Two of these carry the front axle of a magnetic crawler, one at each end of a cross beam, and a magnet case hangs from each one's lower end. Measure from the axle's centre, with heights upward.

The beam's end face is 30 wide, from 37.5 to 77.5 high, with M8 threads on its centre line at 47.5 and 67.5. The axle is 19.96 in diameter and passes right through; at assembly the leg slides over it. The magnet case lies against the same plane as the beam's end, with M6 clearance holes 20 to each side at −29.5 and nuts behind them. On the outer side a wheel turns only 20 mm from that plane, so nothing may stand proud there. The wheel has two rows of rollers, and the outer row bears on the hull 61 mm from that plane.

The magnet pulls the lower end toward the hull with up to 1,700 N. Salt water. 200 a year.

Everything mates on one flat plane, so a flat plate does the job: 15 mm 6061, laser-cut, then reamed and countersunk in a jig. That leaves 5 mm to the wheel, and all four screws are sunk flush.

The magnet's pull runs straight from the foot to the axle. On the 20 mm bore it makes 1,700 / (20 × 15) = 5.7 MPa on average, which is low. But the wheel bears up to 61 − 7.5 = 53.5 mm outside the leg's middle, so the axle also bends the leg, with at most 1,700 × 53.5 = 91,000 N mm. That makes 5.7 + 6 × 91,000 / (20 × 15²) = 127 MPa at the bore's edges. The magnet case pulls at the leg's inner face, which adds 1,700 × 7.5 = 13,000 N mm in the plate above the boss, and makes 104,000 / (30 × 15² / 6) = 92 MPa there. 6061-T6 yields at about 240 MPa, so both hold. A boss of 18 mm radius leaves 8 mm of metal round the bore. Above it the plate is as wide as the beam, 30 mm. Below it spreads to a foot 60 mm wide, which leaves 10 mm from each M6 centre to the edge.

The bore has a 0.8 mm lead-in on the beam side, so that the leg finds the axle when it slides on.

CAD program (FreeCAD, mm):

```python
"""Leg."""

import FreeCAD as App
import Part
from FreeCAD import Vector

SIDES = (1, -1)  # left, right
CLEARANCE = {3: 3.4, 4: 4.5, 5: 5.5, 6: 6.6, 8: 9.0}  # ISO 273 medium
BEAM_TOP = 165
BEAM_W = 30
LEG_T = 15
LEG_SCREWS_Z = (155, 135)
OMNI_R = 87.5
AXLE_D = 20
NOSE_SCREW_X = 20
NOSE_SCREW_Z = 58
NOSE_TAB = 10


def outline(*corners, thickness):
    """A plate from its corners: (x, y) or (x, y, radius)."""
    points = [Vector(c[0], c[1], 0) for c in corners]
    plate = Part.Face(Part.makePolygon(points + points[:1])).extrude(Vector(0, 0, thickness))
    for corner in corners:
        if len(corner) > 2:
            middle = Vector(corner[0], corner[1], thickness / 2)
            edges = [e for e in plate.Edges if e.CenterOfMass.distanceToPoint(middle) < 0.001]
            plate = plate.makeFillet(corner[2], edges)
    return plate


def countersunk(shape, where, size, depth):
    """For ISO 10642 screws."""
    head = 0.62 * size
    for point in where:
        shape = shape.cut(Part.makeCylinder(CLEARANCE[size] / 2, depth, point - Vector(0, 0, depth)))
        shape = shape.cut(Part.makeCone(size / 2, 1.12 * size, head, point - Vector(0, 0, head)))
    return shape


def lead_in(shape, point, diameter, size):
    """A chamfer at the mouth of a bore."""
    return shape.cut(Part.makeCone(diameter / 2 + size, diameter / 2, size, point))


def make_leg():
    """The nose magnet's case hangs on its foot. The origin is the axle's centre in the plane of the beam's end; y is up and z runs outward.
    The heights among the constants count from the hull, which lies OMNI_R below the axle"""
    toe, screws = NOSE_SCREW_X + NOSE_TAB, NOSE_SCREW_Z - OMNI_R
    half = [(toe, screws - NOSE_TAB, 5), (toe, screws + NOSE_TAB - 3, 8), (BEAM_W / 2, 0)]
    foot = outline(*half, *[(-x, *more) for x, *more in reversed(half)], thickness=LEG_T)
    boss = Part.makeCylinder(BEAM_W / 2 + 3, LEG_T)
    boss.rotate(Vector(0, 0, 0), Vector(0, 0, 1), 90)  # the seam lies inside the beam
    beam = Part.makeBox(BEAM_W, BEAM_TOP - OMNI_R, LEG_T, Vector(-BEAM_W / 2, 0, 0))
    leg = foot.multiFuse([boss, beam]).removeSplitter()
    leg = leg.cut(Part.makeCylinder(AXLE_D / 2, LEG_T))
    leg = lead_in(leg, Vector(0, 0, 0), AXLE_D, 0.8)
    leg = countersunk(leg, [Vector(0, z - OMNI_R, LEG_T) for z in LEG_SCREWS_Z], 8, LEG_T)
    leg = countersunk(leg, [Vector(way * NOSE_SCREW_X, NOSE_SCREW_Z - OMNI_R, LEG_T) for way in SIDES], 6, LEG_T)
    return leg


result = make_leg()
Part.show(result)
```
